On the forearm shell of a child's prosthetic hand, five pull cords end in sliding pins that a therapist sets with a screwdriver, and one housing must guide them all; 30 are needed a year. Taking the closed front end of the shell's dovetail groove as datum, the groove is 22 mm wide at its mouth, 25.2 mm at its floor and 3.6 mm deep, with flanks that stand upright for 0.6 mm at mouth and floor and slope between, open to the rear, and a retaining clip starts 37.3 mm back. The pins are 6 mm square and 38 mm long, must travel 21 mm without turning, and are drawn back by M3 × 30 screws with 5.6 mm heads, which need 6 mm of thread still engaged at full reach; a cord pulls forward with up to 35 N, and all five together with 75 N.

Five pins side by side set the width: guideways 6.4 mm square at 7.4 mm pitch leave 1 mm walls, and the block comes to 39 mm. It is printed in PLA on its rear wall, so that the guideways and the dovetail stand upright and need no support inside.

The rear wall is 3 mm thick, with 3.4 mm clearance holes. A 30 mm screw then reaches 27 mm into the guideway, which leaves 6 mm in a pin that stands 21 mm out. A screw head bears on about 15.5 mm² round its hole, so 35 N gives 2.3 MPa.

The block is 37 mm long and still guides 13 mm of a pin at full reach.

Its tongue is 0.2 mm smaller than the groove on each side. The front face bears on the groove's closed end, so the cords seat the block rather than pull it out. Chamfers of 0.4 mm lead it in.

The model, in build123d:

```python
"""Tensioner block. Drawn where it sits on the forearm shell, the gauntlet.

The origin lies on the wrist axis; y runs toward the fingertips and z out of the back of the forearm.
The groove's closed front end is at y = -38, and its mouth at z = 27.4.
"""

from build123d import *

LEAD_IN = 0.4
DECK_TOP = 27.4
DOVETAIL_HALF, DOVETAIL_DEPTH, DOVETAIL_FLARE, DOVETAIL_LAND, DOVETAIL_PLAY = 11, 3.6, 1.6, 0.6, 0.2
DOVETAIL_FLOOR = DECK_TOP - DOVETAIL_DEPTH
BLOCK_FRONT, BLOCK_LENGTH, BLOCK_WIDTH, BLOCK_HEIGHT, BLOCK_WALL = -38, 37, 39, 8.8, 3
BLOCK_BACK = BLOCK_FRONT - BLOCK_LENGTH
TENSIONER_X = [7.4 * k for k in (1, 0, -1, -2, 2)]
TENSIONER_Z = DECK_TOP + BLOCK_HEIGHT / 2
TENSIONER_SIDE = 6
TENSIONER_PLAY = 0.2
M3_CLEAR = 3.4


def across(y):
    """The plane across the hand at y; its own axes are x and z, and it faces the elbow."""
    return Plane.XZ.offset(-y)


def dovetail(grow=0.0):
    """The section of the gauntlet's dovetail groove, wider by grow on each side."""
    mouth = DOVETAIL_HALF + grow
    flank = [(mouth + DOVETAIL_FLARE, DOVETAIL_FLOOR), (mouth + DOVETAIL_FLARE, DOVETAIL_FLOOR + DOVETAIL_LAND), (mouth, DECK_TOP - DOVETAIL_LAND), (mouth, DECK_TOP)]
    with BuildSketch(mode=Mode.PRIVATE) as section:
        Polygon(*flank, *((-x, z) for x, z in reversed(flank)), align=None)
    return section.sketch


guideway = TENSIONER_SIDE + 2 * TENSIONER_PLAY
with BuildPart() as block:
    with BuildSketch(across(BLOCK_FRONT)):
        with Locations((0, TENSIONER_Z)):
            RectangleRounded(BLOCK_WIDTH, BLOCK_HEIGHT, 1)
        add(dovetail(-DOVETAIL_PLAY))
    extrude(amount=BLOCK_LENGTH)
    chamfer(block.faces().filter_by(Axis.Y).edges(), LEAD_IN)
    with BuildSketch(across(BLOCK_FRONT)):
        with Locations(*((x, TENSIONER_Z) for x in TENSIONER_X)):
            Rectangle(guideway, guideway)
    extrude(amount=BLOCK_LENGTH - BLOCK_WALL, mode=Mode.SUBTRACT)
    with Locations(across(BLOCK_BACK)):
        with Locations(*((x, TENSIONER_Z) for x in TENSIONER_X)):
            Hole(M3_CLEAR / 2, BLOCK_WALL + 1)

result = block.part
```
